A mini servo's output shaft takes up to 0.26 N m from a 13-tooth pinion (module 0.4, 20 degrees, shifted by +0.5) at 8.8 mm, and carries a horn with a 25-tooth, 5.9 mm spline and an M3 screw, which pushes its tip sideways with 22.6 N. From the underside of the lower bearing, 4 x 7 x 2 mm, the upper one, 6 x 10 x 2.5 mm, starts at 9.85 mm, their inner rings reach out to 4.9 and 7.0 mm, the pinion's teeth span 4.8 to 7.75 mm, a 10.8 mm wheel on the pinion's axis follows up to 9.25 mm, the case ends at 13.2 mm and the horn needs 4 mm above it. Two fixed ribs, 2.0 to 4.65 mm high and 3.8 mm off the centre line, must stop it 85 degrees each way, an elastic D-shaped insert, when free 2.78 mm across, 2.48 over its flat and 3 mm long, enters from below with 0.08 mm of squeeze, and 30,000 are needed a year.

Spline, gear teeth, stop and D-shaped hole on one shaft would each need their own cutting. At 30,000 a year, metal injection moulding forms all four at once. The alloy steel is then tapped, hardened, ground on both journals and nickel plated.

The wheel has 44 − 13 = 31 teeth, shifted by −0.5. Its face is 2.4 mm wide, which keeps the 42 N tooth force near 146 MPa.

The journals are 3.99 and 5.99 mm, a slip fit in the bearings. The shoulders beside them, 4.8 and 6.4 mm, touch only the inner rings, and leave 0.15 mm of end play.

A 1.6 mm wide lug hangs 2.65 mm below the wheel and reaches out to 5.4 mm. It meets a rib with about 57 N, some 65 MPa at its root. The draft runs out from the wheel toward both ends. The M3 thread is 5 mm deep and leaves about 1.1 mm under the spline.

The model, in FreeCAD:

```python
"""Output gear. It stands on z = 0, the underside of the lower bearing; names that end in _Z are heights above the servo's base, 16.3 mm lower."""

import math
import FreeCAD as App
import Part
from FreeCAD import Vector

COVER_Z = 18.3
CORE_DRAFT = 0.5
EDGE_R = 0.2
OUTPUT_WHEEL = (0.4, 31, -0.5, 12.8, 0.025)  # module, teeth, shift, outside, backlash
PRESSURE_ANGLE = 20
RUNNING_PLAY = 0.01
LEAD_IN = 0.1
SPLINE_TEETH, SPLINE_D, SPLINE_ROOT_D, SPLINE_LAND = 25, 5.9, 5.25, 0.12
SPLINE_TOP_Z, SPLINE_L, SPLINE_CROWN_D, SPLINE_CROWN_ANGLE = 33.5, 4.8, 5.0, 35
HORN_THREAD_D, HORN_THREAD_PITCH, HORN_THREAD_L, HORN_CORE_D = 3, 0.5, 5.0, 2.5
UPPER_BEARING_BORE, UPPER_BEARING_Z = 6, 26.15  # MR106
LOWER_BEARING_BORE, LOWER_BEARING_WIDTH, LOWER_BEARING_Z = 4, 2.0, 16.3  # MR74
END_PLAY = 0.15
LOWER_JOURNAL_D, UPPER_JOURNAL_D = (bore - RUNNING_PLAY for bore in (LOWER_BEARING_BORE, UPPER_BEARING_BORE))  # a slip fit: only the outer rings are pressed
OUTPUT_WHEEL_Z, OUTPUT_WHEEL_B, COLLAR_D, STEM_D = 21.25, 2.4, 6.4, 4.8
COLLAR_Z = UPPER_BEARING_Z - END_PLAY
STOP_LUG_W, STOP_LUG_R, STOP_GAP = 1.6, 5.4, 0.3  # a lug under the wheel
INSERT_SEAT = (2.7, 2.4)  # diameter, over flat
INSERT_L = 3.0


def slope(angle):
    return math.tan(math.radians(angle))


def polar(radius, angle, z=0.0):
    return Vector(radius * math.cos(math.radians(angle)), radius * math.sin(math.radians(angle)), z)


def toothed(gear, z):
    """The outline of an involute gear, with a tooth on +X."""
    module, teeth, shift, outside, backlash = gear
    pitch, alpha = module * teeth / 2, math.radians(PRESSURE_ANGLE)
    base, tip = pitch * math.cos(alpha), outside / 2
    root = pitch - module * (1.25 - shift)
    start = max(base, root)
    thickness = module * (math.pi / 2 + 2 * shift * math.tan(alpha)) - backlash

    def half_angle(radius):
        roll = math.acos(min(base / radius, 1))
        return math.degrees(thickness / (2 * pitch) + math.tan(alpha) - alpha - math.tan(roll) + roll)

    step = 360 / teeth
    middle = (start + tip) / 2
    foot, flank, land = half_angle(start), half_angle(middle), half_angle(tip)
    edges = []
    for k in range(teeth):
        a = k * step
        if root < start:
            edges.append(Part.makeLine(polar(root, a - foot, z), polar(start, a - foot, z)))
        edges.append(Part.Arc(polar(start, a - foot, z), polar(middle, a - flank, z), polar(tip, a - land, z)).toShape())
        edges.append(Part.Arc(polar(tip, a - land, z), polar(tip, a, z), polar(tip, a + land, z)).toShape())
        edges.append(Part.Arc(polar(tip, a + land, z), polar(middle, a + flank, z), polar(start, a + foot, z)).toShape())
        if root < start:
            edges.append(Part.makeLine(polar(start, a + foot, z), polar(root, a + foot, z)))
        edges.append(Part.Arc(polar(root, a + foot, z), polar(root, a + step / 2, z), polar(root, a + step - foot, z)).toShape())
    return Part.Face(Part.Wire(edges))


def flatted(size, length):
    """A round with one flat, on +X."""
    diameter, over_flat = size
    round_bar = Part.makeCylinder(diameter / 2, length)
    return round_bar.cut(Part.makeBox(diameter, diameter, length, Vector(over_flat - diameter / 2, -diameter / 2, 0)))


def spline_outline(drop):
    """Triangular serrations, which grow by the draft from the top down."""
    grow, step = drop * slope(CORE_DRAFT), 360 / SPLINE_TEETH
    tip, root = SPLINE_D / 2 - SPLINE_L * slope(CORE_DRAFT) / 2 + grow, SPLINE_ROOT_D / 2 + grow
    land = math.degrees(SPLINE_LAND / SPLINE_D)
    tooth = ((root, land - step / 2), (tip, -land), (tip, land), (root, step / 2 - land))
    z = SPLINE_TOP_Z - LOWER_BEARING_Z - drop
    points = [polar(r, k * step + a, z) for k in range(SPLINE_TEETH) for r, a in tooth]
    return Part.makePolygon(points + points[:1])


def output_skin():
    """The output gear without its holes."""
    stem, wheel = LOWER_BEARING_WIDTH, OUTPUT_WHEEL_Z - LOWER_BEARING_Z
    journal, top = COLLAR_Z - LOWER_BEARING_Z, SPLINE_TOP_Z - LOWER_BEARING_Z
    lower_r, upper_r = LOWER_JOURNAL_D / 2, UPPER_JOURNAL_D / 2

    spline = Part.makeLoft([spline_outline(SPLINE_L), spline_outline(0)], True, True)
    crown = Part.makeCone(SPLINE_CROWN_D / 2 + SPLINE_L * slope(SPLINE_CROWN_ANGLE), SPLINE_CROWN_D / 2, SPLINE_L,
                          Vector(0, 0, top - SPLINE_L))
    spline = spline.common(crown)

    profile = [(0, 0), (lower_r - 2 * LEAD_IN, 0), (lower_r, 3 * LEAD_IN), (lower_r, stem),
               (STEM_D / 2, stem), (STEM_D / 2 + (wheel - stem) * slope(CORE_DRAFT), wheel),
               (COLLAR_D / 2 + (journal - wheel) * slope(CORE_DRAFT), wheel), (COLLAR_D / 2, journal),
               (upper_r, journal), (upper_r, top - SPLINE_L), (0, top - SPLINE_L), (0, 0)]
    face = Part.Face(Part.makePolygon([Vector(x, 0, z) for x, z in profile]))
    shaft = face.revolve(Vector(0, 0, 0), Vector(0, 0, 1), 360)

    rim = toothed(OUTPUT_WHEEL, wheel).extrude(Vector(0, 0, OUTPUT_WHEEL_B))

    # the stop lug
    lug_z = COVER_Z + STOP_GAP - LOWER_BEARING_Z
    lug = Part.makeBox(STOP_LUG_R, STOP_LUG_W, wheel - lug_z, Vector(0, -STOP_LUG_W / 2, lug_z))
    lug = lug.makeFillet(EDGE_R, [e for e in lug.Edges if e.BoundBox.ZLength > (wheel - lug_z) / 2])

    return shaft.multiFuse([spline, rim, lug]).removeSplitter()


def output_cores():
    """The moulded bore from the top, and the D hole for the drive insert that meets it from below."""
    top = SPLINE_TOP_Z - LOWER_BEARING_Z
    bore = Part.makeCone(HORN_CORE_D / 2 - (top - INSERT_L) * slope(CORE_DRAFT), HORN_CORE_D / 2, top - INSERT_L,
                         Vector(0, 0, INSERT_L))
    key = flatted(INSERT_SEAT, INSERT_L)
    return bore, key


gear = output_skin()
for core in output_cores():
    gear = gear.cut(core)

top = SPLINE_TOP_Z - LOWER_BEARING_Z
core_l = HORN_THREAD_L + 3 * HORN_THREAD_PITCH
gear = gear.cut(Part.makeCylinder(HORN_THREAD_D / 2, HORN_THREAD_L, Vector(0, 0, top - HORN_THREAD_L)))
gear = gear.cut(Part.makeCone(HORN_THREAD_D / 2, HORN_THREAD_D / 2 + LEAD_IN, LEAD_IN, Vector(0, 0, top - LEAD_IN)))
gear = gear.cut(Part.makeCylinder(HORN_CORE_D / 2, core_l, Vector(0, 0, top - core_l)))

result = gear
Part.show(result)
```
